Design the shaft of a 400 W servo motor, 20,000 a year. z = 0 is the flange face, rising into the motor.
- Output: 12 h6 from z = -30 to -2.5; keyway 4 x 2.5, 24 long, open at the end; M4 thread, 8 deep.
- Seal lip on 15 mm at z = 1.
- Bearing 15 x 11 at z = 6 to 17, with a 15 x 1 circlip in front.
- Rotor stack z = 26 to 70, bore 17 H7 with a tab 2.9 wide and 1 high. A 3 mm balance ring, bore 16.99, is pressed on at each end. All go on from the rear.
- Bearing 12 x 8 from z = 80.5.
- An 11 mm hole in the housing at z = 90 to 92.5.
- Encoder hub, bore 8, z = 96 to 103, stops on the shaft's end and is clocked by a screw at z = 100.
- 245 N across at z = -15, 74 N along, 3.8 N m, 5,000 rpm.

The fits fix most diameters; what is left is the order of steps, the material and how the fits stay true. I use C45, turned from both ends, with the seal's track hardened and all fits ground between centres. To run true, the shaft must seat on the flanks of 60° centres: in a plain 90° cone the centre's point would bottom, and at a thread with only a 0.2 mm chamfer it would bear on an edge. So the rear has a 60° cone 3 mm wide with a 1.6 mm pilot that reaches 3.2 mm deep, 0.6 mm past the centre's point, and the front has a 60° cone 5.5 mm wide at the thread's mouth. The front cone stays 0.75 mm clear of the output keyway's floor, and leaves 6.1 mm of whole thread within the 8 mm.

Bending reaches 245 · 26.5/331 = 20 MPa at the front bearing and 18 MPa in the circlip's 14.3 mm groove, which C45 bears easily.

A 20 mm collar from z = 17 to 23 backs the bearing on one side and the first balance ring on the other. From there the steps fall toward the rear: 17.03, 14, 12.005, 10 and 7.98 mm. So every piece slides freely up to its own diameter, and the 10 mm tail clears the housing's hole by 0.5 mm a side.

The rotor seat has a keyway 3 mm wide and 1.2 deep for the tab. It, the output keyway and a 0.5 mm flat for the hub's screw lie on one side and are milled in one holding.

The model, in FreeCAD:

```python
"""Shaft."""

import math
import FreeCAD as App
import Part
from FreeCAD import Vector

LEAD_IN = 0.5
MOUTH = 0.2
SHAFT_D = 12
SHAFT_TIP = -30
SHAFT_STEP = -2.5
KEY_W = 4
KEY_DEEP = 2.5
KEY_L = 24
TIP_THREAD = 4
TIP_THREAD_L = 8
PITCH = {2: 0.4, 2.5: 0.45, 3: 0.5, 4: 0.7}
FRONT_BEARING = (15, 35, 11, 21.4)
REAR_BEARING = (12, 28, 8, 17.1)
FRONT_BEARING_Z = 6
FRONT_SHOULDER = FRONT_BEARING_Z + FRONT_BEARING[2]
REAR_BEARING_Z = 80.5
JOURNAL_FIT = 0.005  # the middle of k5, +0.001 to +0.009; the bearings have C3 clearance
CLIP_GROOVE_D = 14.3
CLIP_GROOVE_W = 1.1
CORE_Z = 26
CORE_L = 44
CORE_END = CORE_Z + CORE_L
SEAT_D = 17
SEAT_FIT = 0.03  # the middle of r6, in a bore that is broached to H7
COLLAR_D = 20
TAB_W = 3
TAB_DEEP = 1.2
TAB_WAY_Z = CORE_Z - 2
RING_T = 3
COLLAR_END = CORE_Z - RING_T
SEAT_END = CORE_END + RING_T + 1
NECK_D = 14
TAIL_D = 10
STUB_D = 8
STUB_PLAY = 0.02
STUB_Z = 95
SHAFT_END = 103
FLAT_Z = 97.5
FLAT_DEEP = 0.5
CENTRE_D = 3  # the fits are ground between 60° centres
CENTRE_PILOT_D = 1.6
CENTRE_DEEP = 3.2  # the centre's point reaches 2.6
TIP_CENTRE_D = 5.5  # clear of the output keyway
SHAFT_FRONT = [(SHAFT_D, SHAFT_TIP, SHAFT_STEP, True), (FRONT_BEARING[0] + JOURNAL_FIT, SHAFT_STEP, FRONT_SHOULDER, True),
               (COLLAR_D, FRONT_SHOULDER, COLLAR_END, False)]
REAR_JOURNAL_END = REAR_BEARING_Z + REAR_BEARING[2] + LEAD_IN
SHAFT_REAR = [(STUB_D - STUB_PLAY, SHAFT_END, STUB_Z, True), (TAIL_D, STUB_Z, REAR_JOURNAL_END, False),
              (REAR_BEARING[0] + JOURNAL_FIT, REAR_JOURNAL_END, REAR_BEARING_Z, True), (NECK_D, REAR_BEARING_Z, SEAT_END, False),
              (SEAT_D + SEAT_FIT, SEAT_END, COLLAR_END, True)]


def lean(depth, angle):
    return depth * math.tan(math.radians(angle))


def turned(points):
    """A closed profile through the points (radius, Z), revolved about the Z axis."""
    corners = [Vector(x, 0, z) for x, z in points]
    face = Part.Face(Part.makePolygon(corners + corners[:1]))
    return face.revolve(Vector(0, 0, 0), Vector(0, 0, 1), 360)


def bored(contour):
    """The room inside a turned contour."""
    return turned([(0, contour[0][1]), *contour, (0, contour[-1][1])])


def ring(inner_d, outer_d, z0, z1):
    return turned([(inner_d / 2, z0), (outer_d / 2, z0), (outer_d / 2, z1), (inner_d / 2, z1)])


def tap_drill_depth(d, length):
    return length + 2 * PITCH[d]


def tapped(d, length, mouth=MOUTH):
    """A blind hole down from Z = 0, with a carbide drill's point and a chamfered mouth."""
    drill_r = (d - PITCH[d]) / 2
    depth = tap_drill_depth(d, length)
    return turned([(0, 0), (d / 2 + mouth, 0), (d / 2, -mouth), (d / 2, -length),
                   (drill_r, -length), (drill_r, -depth), (0, -depth - lean(drill_r, 20))])


def shaft_contour(steps, grinding=0.0):
    """The steps as (radius, Z), each with a chamfer at its start; grinding is the stock on the ground ones."""
    points = []
    for d, start, end, ground in steps:
        radius, lead = (d / 2 + grinding, LEAD_IN + grinding) if ground else (d / 2, 0.2)
        points += [(radius - lead, start), (radius, start + math.copysign(lead, end - start)), (radius, end)]
    return points


def keyway(floor, height, width, start, end):
    """A keyway on the +X side, which runs out past Z = start and has a round end at Z = end."""
    r = math.copysign(width / 2, end - start)
    a = Vector(floor, -width / 2, start - r)
    b = Vector(floor, -width / 2, end - r)
    c = Vector(floor, width / 2, end - r)
    d = Vector(floor, width / 2, start - r)
    edges = [Part.LineSegment(a, b).toShape(), Part.Arc(b, Vector(floor, 0, end), c).toShape(),
             Part.LineSegment(c, d).toShape(), Part.LineSegment(d, a).toShape()]
    return Part.Face(Part.Wire(edges)).extrude(Vector(height, 0, 0))


tip_hole = tapped(TIP_THREAD, TIP_THREAD_L)
shaft = bored(shaft_contour(SHAFT_FRONT) + shaft_contour(SHAFT_REAR)[::-1])
shaft = shaft.cut(ring(CLIP_GROOVE_D, COLLAR_D, FRONT_BEARING_Z - CLIP_GROOVE_W, FRONT_BEARING_Z))
shaft = shaft.cut(keyway(SHAFT_D / 2 - KEY_DEEP, 2 * KEY_DEEP, KEY_W, SHAFT_TIP, SHAFT_TIP + KEY_L))
# Keyway for the tabs of the rotor laminations
shaft = shaft.cut(keyway(SEAT_D / 2 - TAB_DEEP, 2 * TAB_DEEP, TAB_W, SEAT_END, TAB_WAY_Z))
tip_place = App.Placement(Vector(0, 0, SHAFT_TIP), App.Rotation(Vector(1, 0, 0), 180))
shaft = shaft.cut(tip_hole.transformed(tip_place.toMatrix()))
# A flat for the set screw of the hub, and 60° centre holes in both ends
shaft = shaft.cut(Part.makeBox(STUB_D, STUB_D, STUB_D, Vector(STUB_D / 2 - FLAT_DEEP, -STUB_D / 2, FLAT_Z)))
shaft = shaft.cut(turned([(0, SHAFT_END), (CENTRE_D / 2, SHAFT_END),
                          (CENTRE_PILOT_D / 2, SHAFT_END - lean((CENTRE_D - CENTRE_PILOT_D) / 2, 60)),
                          (CENTRE_PILOT_D / 2, SHAFT_END - CENTRE_DEEP + lean(CENTRE_PILOT_D / 2, 30)),
                          (0, SHAFT_END - CENTRE_DEEP)]))
shaft = shaft.cut(turned([(0, SHAFT_TIP), (TIP_CENTRE_D / 2, SHAFT_TIP), (0, SHAFT_TIP + lean(TIP_CENTRE_D / 2, 60))]))

result = shaft.removeSplitter()
Part.show(result)
```
